This panel closes the right side of a laboratory incubator, 660 mm deep and 905 mm high. Measure y back from the cabinet's front, z up from the floor, and inboard from the panel's outer face.

- Base: top at z 24. Screws come up 20 mm inboard at y 80 and 540; 20 mm wide foot nuts stand in that line at y 20 and 615.
- Front plate flange: 4.2 mm screws at y 17, z 477.5 and 893; M5 blanking screws at y 17, z 109, 149, 812 and 852.
- Lid: screw at y 330, z 893.
- Rear cover: front face at y 659; screws 14 mm inboard at z 90, 450, 806 and 874. They pass through this panel and bite in the bulkhead's wing, whose rear face is at y 658.
- Connectors: 39 mm inboard, to be reached over y 120 to 515, up to z 88. Their cover screws on at z 56, y 108 and 540.
- Spare cable hole: 25 mm at y 60, z 47.
- Earth: an M4 stud with a 13 mm flange, welded to the inner face at y 635, z 55, takes a ring terminal.

A stacked cabinet puts 630 N on the top edge. 2,000 a year.

A large flat panel with many holes and few bends suits 1 mm DC01, laser cut and folded, with no tool to pay for. Powder coat follows, because bare DC01 would rust. The earth stud is welded on before the coat, and its thread and flange are masked, so that the ring terminal meets bare metal.

The rear edge turns in 25 mm, which covers the screw line 14 mm inboard and gives the cover a seat at y 659. The foot turns in 38 mm and lies on the base. It has 3.3 mm pilot holes for the base screws and 22 mm holes that clear the foot nuts.

The connectors need a window. I cut wall and foot away from y 120 to 515 up to z 88. Less the cable hole, that leaves 239 mm of wall to carry the stacked cabinet: 630 / 239 = 2.6 MPa, which is low for steel. Thin sheet buckles before it yields, though. The 64 mm high strips beside the window would buckle at π² × 205,000 / (12 × 64²) = 41 MPa. The full wall above them, held along its front and rear edges, would buckle at about 4 × 0.9 × 205,000 / 659² = 1.7 MPa. It bears 630 / 659 = 0.96 MPa, so it holds with a margin of 1.8. A second pair of cover holes lies 23 mm below the first.

Screws that only pass through get 4.5 mm holes, and the M5 blanking screws 5.5 mm.

The model, in CadQuery:

```python
"""Right side. x runs from the cabinet's middle, so the panel's outer face is at x 385; y runs back from the cabinet's front and z up from the floor."""

import cadquery as cq

HALF, DEPTH, HEIGHT = 385, 660, 905
BASE_Z, SILL_Z = 22, 100
SHEET = 1
STRAP = 2
FLANGE = 25
BASE_TOP = BASE_Z + STRAP
DECK_X = 345
RECESS_Y, RECESS_Z = (120, 515), 88
FOOT_X, FOOT_Y = 365, (20, 615)
HOOK_X = 371
HOOK_Z = 840
HOOK_SCREWS = 34
LOOM_Y, LOOM_Z, LOOM_HOLE = 60, 47, 25
CLEAR = 4.5
PILOT = 3.3
DOOR_Z = 50
DOOR_MID = (DOOR_Z + HEIGHT) / 2
PIVOT_Y = -5
HINGE_Z, HINGE_REACH, HINGE_SCREWS = (129, 832), 22, 20
PANEL_X = DECK_X + SHEET
BEND = 2 * SHEET  # outside radius of the folds

SIDE_Y = PIVOT_Y + HINGE_REACH
HINGE_ROWS = [z + s * HINGE_SCREWS for z in HINGE_Z for s in (-1, 1)]

# (y, z) on the side
SIDE_SCREWS = [(SIDE_Y, HEIGHT - 12), (SIDE_Y, DOOR_MID), (DEPTH / 2, HEIGHT - 12)]
POST_SCREWS = [(SIDE_Y, z) for z in HINGE_ROWS]
COVER_SCREWS = [(y, z) for y in (108, 540) for z in (56, 56 - 23)]
LOOM_HOLES = [(LOOM_Y, LOOM_Z)]

# (x, z) on the rear flange
REAR_SCREWS = [(HOOK_X, 90), (HOOK_X, 450)]
STRAP_SCREWS = [(HOOK_X, HOOK_Z + s * HOOK_SCREWS) for s in (-1, 1)]

# (x, y) on the bottom flange
SKIRT_SCREWS = [(FOOT_X, 80), (FOOT_X, 540)]
FEET = [(FOOT_X, y) for y in FOOT_Y]


def drill(plane, origin, spots, d, depth=6):
    return (
        cq.Workplane(plane, origin=origin)
        .pushPoints(spots)
        .circle(d / 2)
        .extrude(depth, both=True)
    )


# Side with its rear flange
x, y = HALF, DEPTH - SHEET
side = (
    cq.Workplane("XY", origin=(0, 0, BASE_TOP + 2))
    .moveTo(x, 0)
    .lineTo(x, y - BEND)
    .tangentArcPoint((x - BEND, y), relative=False)
    .lineTo(x - FLANGE, y)
    .lineTo(x - FLANGE, y - SHEET)
    .lineTo(x - BEND, y - SHEET)
    .tangentArcPoint((x - SHEET, y - BEND), relative=False)
    .lineTo(x - SHEET, 0)
    .close()
    .extrude(HEIGHT - BASE_TOP - 2)
)

# Bottom flange, bent up into the side
bottom = (
    cq.Workplane("XZ", origin=(0, 5, 0))
    .moveTo(PANEL_X + 1, BASE_TOP)
    .lineTo(x - BEND, BASE_TOP)
    .tangentArcPoint((x, BASE_TOP + BEND), relative=False)
    .lineTo(x, SILL_Z)
    .lineTo(x - SHEET, SILL_Z)
    .lineTo(x - SHEET, BASE_TOP + BEND)
    .tangentArcPoint((x - BEND, BASE_TOP + SHEET), relative=False)
    .lineTo(PANEL_X + 1, BASE_TOP + SHEET)
    .close()
    .extrude(-(DEPTH - 6 - 5))
)

recess = cq.Workplane("XY").box(
    HALF + 1 - DECK_X, RECESS_Y[1] - RECESS_Y[0], RECESS_Z, centered=False
).translate((DECK_X, RECESS_Y[0], 0))

result = (
    side.union(bottom)
    .cut(drill("YZ", (HALF, 0, 0), SIDE_SCREWS, CLEAR))
    .cut(drill("XZ", (0, DEPTH, 0), REAR_SCREWS + STRAP_SCREWS, CLEAR))
    .cut(drill("YZ", (HALF, 0, 0), POST_SCREWS, 5.5))
    .cut(drill("XY", (0, 0, BASE_Z), SKIRT_SCREWS, PILOT))
    .cut(drill("YZ", (HALF, 0, 0), LOOM_HOLES, LOOM_HOLE))
    .cut(drill("XY", (0, 0, BASE_Z), FEET, 22))
    .cut(recess)
    .cut(drill("YZ", (HALF, 0, 0), COVER_SCREWS, PILOT))
)
```
